Cover the front and both sides of a robot's lift, as one smooth skin that a fitter can pull off forward. Zero is the tool shaft's axis and the arm's rim.

The arm below is 210 mm wide, with a round front of 105 mm radius about the axis; the skin should continue it. Inside stand a lid, a rear cover and two small lugs, all 103 mm from the centre line at most. They have M4 threads on each side: lugs 14 mm behind the axis and 14 up; lid 30 behind and 539 up; rear cover 169 behind, at 14, 117, 254, 391 and 528 up. The rear cover's back is at 179 mm and the lid's top at 545. The hood carries nothing, but it travels with the arm, so keep it light. 300 a year.

Between the arm's outline at 105 mm and the inner parts at 103 there are just 2 mm, so the skin is 2 mm sheet. In 5052 aluminium it weighs about 2 kg, and this alloy takes rolling well.

The shape is a U: a half circle of 105 mm outside radius, with flat sides back to 179 mm, 545 mm high. Laid flat that is one blank of about 685 × 545 mm. It is laser-cut with all its holes and then rolled, so it has no seam at the front.

Seven 4.5 mm holes on each side meet the threads of lugs, lid and rear cover. Five of them run down the rear edge, which would otherwise gape. Every screw comes from outside, and with them out the shell slides off forward.

The long edges are broken by 0.3 mm by hand before rolling, while the sheet is still flat. Powder coating finishes it.

CAD program (build123d, mm):

```python
"""Hood shell."""

from build123d import *

UP, DOWN = (0, 0, 1), (0, 0, -1)
CLEAR = {3: 3.4, 4: 4.5, 5: 5.5, 6: 6.6, 8: 9, 10: 11}
EDGE_BREAK = 0.3
OUTER_W = 105
HOOD_H = 545
HOOD_L = 179
HOOD_T = 2
HOOD_LID_T = 12
HOOD_ROW_X, HOOD_ROW_Z = 169, [14, 117, 254, 391, 528]
LUG_X = 14
LID_SCREW_X = 30
LID_SCREW_Z = HOOD_H - HOOD_LID_T / 2
HOOD_SCREWS = [(LUG_X, HOOD_ROW_Z[0]), (LID_SCREW_X, LID_SCREW_Z)] + [(HOOD_ROW_X, z) for z in HOOD_ROW_Z]
LID_W = OUTER_W - HOOD_T
CUT = Mode.SUBTRACT


def prism(sketch, z0, z1, taper=0, mode=Mode.ADD):
    """A sketch drawn from z0 to z1, narrowing by `taper` degrees."""
    extrude(Pos(0, 0, z0) * sketch, abs(z1 - z0), dir=UP if z1 > z0 else DOWN, taper=taper, mode=mode)


def pierce(d, plane, points, reach):
    """Round holes square to a plane, `reach` to both sides of it."""
    with Locations(plane):
        with Locations(*points):
            Cylinder(d / 2, 2 * reach, mode=CUT)


def hood_plan(half_width, length):
    with BuildSketch() as plan:
        Circle(half_width)
        Rectangle(length, 2 * half_width, align=(Align.MIN, Align.CENTER))
    return plan.sketch


with BuildPart() as shell:
    prism(hood_plan(OUTER_W, HOOD_L), 0, HOOD_H)
    prism(hood_plan(LID_W, HOOD_L + 1), 0, HOOD_H, mode=CUT)
    rims = shell.faces().filter_by(Axis.Z) + shell.faces().group_by(Axis.X)[-1]
    chamfer([edge for edge in rims.edges() if edge.length > 2 * HOOD_T], EDGE_BREAK)
    pierce(CLEAR[4], Plane.XZ, HOOD_SCREWS, 2 * OUTER_W)

result = shell.part
```
